At the rear of the robot's open-topped tub of 5052 aluminium sheet, a lamp mast and the rear antenna's saddle stand on the deck. This part carries both and closes the rim beneath them.

Datum: midline and rear wall's outer face, x forward, y left, in mm. The walls are 3 thick, with the side walls' outer faces at y ±118. Their tops end 6 below the deck sheet. Inward lips along the side walls begin at x 50.

M4 screws come down through the deck: four for the mast on a 40 circle about (25, 76), at 45° to the axes; two for the saddle at (17, ±40); one for the deck at (15, −62). The mast's lead needs a 12 hole at its centre. A nut 18 across flats hangs under the deck at (24, −101).

In a 5 g jolt the mast applies 3.8 Nm, and the saddle's pair pulls up with 220 N. Outdoors; 300 a year.

The 6 mm between wall tops and deck sets the thickness, and it suits the screws: M4 threads cut straight into the plate get 1.5 diameters of grip, with no nuts to hold underneath. The mast's 3.8 Nm over screws 28 mm apart is 3,800 / (2 × 28.3) = 67 N a screw, which is little.

I cut it from 5052-H32 plate by laser, because it is to be welded to the tub's walls and this alloy welds well. The seven threads are drilled and tapped in a jig. The plate is 236 mm wide, so it lies on both side walls and the rear wall, and 50 mm deep, to meet the ends of the lips. Between the two ends it carries only the saddle's screws, so there it is cut back to 28 mm. A 23 mm hole clears the antenna nut, which measures 20.8 mm over its corners. The tub is powder coated after welding, with the threads masked.

CAD program (FreeCAD, mm):

```python
"""Mast gusset. The origin lies on the road under the drive axle: the rear wall's outer face is at x -100, the plate's top at z 260."""

import math
import FreeCAD as App
import Part
from FreeCAD import Vector

SIDES = (-1, 1)  # right, left
TUB_T = 3
TUB_HALF = 118
REAR_X = -100
TUB_TOP = 260
LIP_X, WALL_TOP = -50, TUB_TOP - 2 * TUB_T  # the lips run out at the nose and end above the walls' tops, so their bends need no relief
GUSSET_T, GUSSET_WAIST = TUB_TOP - WALL_TOP, (-72, 52)
MAST = (-75, 76)
FOOT_PCD = 40
PUCK = (-76, -101)
GROMMETS = {"large": (8, 16, 20), "small": (4, 12, 16)}


def ring(pcd, count=4, start=45):
    return [(pcd / 2 * math.cos(a), pcd / 2 * math.sin(a)) for a in (math.radians(start + 360 * k / count) for k in range(count))]


DECK_REAR_SCREW = [(-85, -62)]
SADDLE_REAR_SCREWS = [(-83, s * 40) for s in SIDES]
MAST_SCREWS = [(MAST[0] + x, MAST[1] + y) for x, y in ring(FOOT_PCD)]


def prism(points, z, depth):
    """A polygon of (x, y) or (x, y, corner radius) at height z, extruded upwards."""
    corners = [Vector(p[0], p[1], z) for p in points]
    solid = Part.Face(Part.makePolygon(corners + corners[:1])).extrude(Vector(0, 0, depth))
    for radius in sorted({p[2] for p in points if len(p) > 2}):
        middles = [Vector(p[0], p[1], z + depth / 2) for p in points if p[2:] == (radius,)]
        edges = [e for e in solid.Edges if any(e.CenterOfMass.distanceToPoint(m) < 1e-4 for m in middles)]
        solid = solid.makeFillet(radius, edges)
    return solid


def pierce(shape, d, points, depth=12):
    return shape.cut([Part.makeCylinder(d / 2, depth + 0.5, Vector(x, y, TUB_TOP - depth)) for x, y in points])


GUSSET_TAPS = MAST_SCREWS + SADDLE_REAR_SCREWS + DECK_REAR_SCREW

x, y = GUSSET_WAIST
half = [(x, y - 10, 6), (LIP_X, y, 4), (LIP_X, TUB_HALF), (REAR_X, TUB_HALF)]
gusset = prism(half + [(p[0], -p[1], *p[2:]) for p in half[::-1]], WALL_TOP, GUSSET_T)
gusset = pierce(gusset, GROMMETS["small"][1], [MAST])
gusset = pierce(gusset, 23, [PUCK])  # room for the puck's nut
gusset = pierce(gusset, 4, GUSSET_TAPS)

result = gusset
Part.show(result)
```
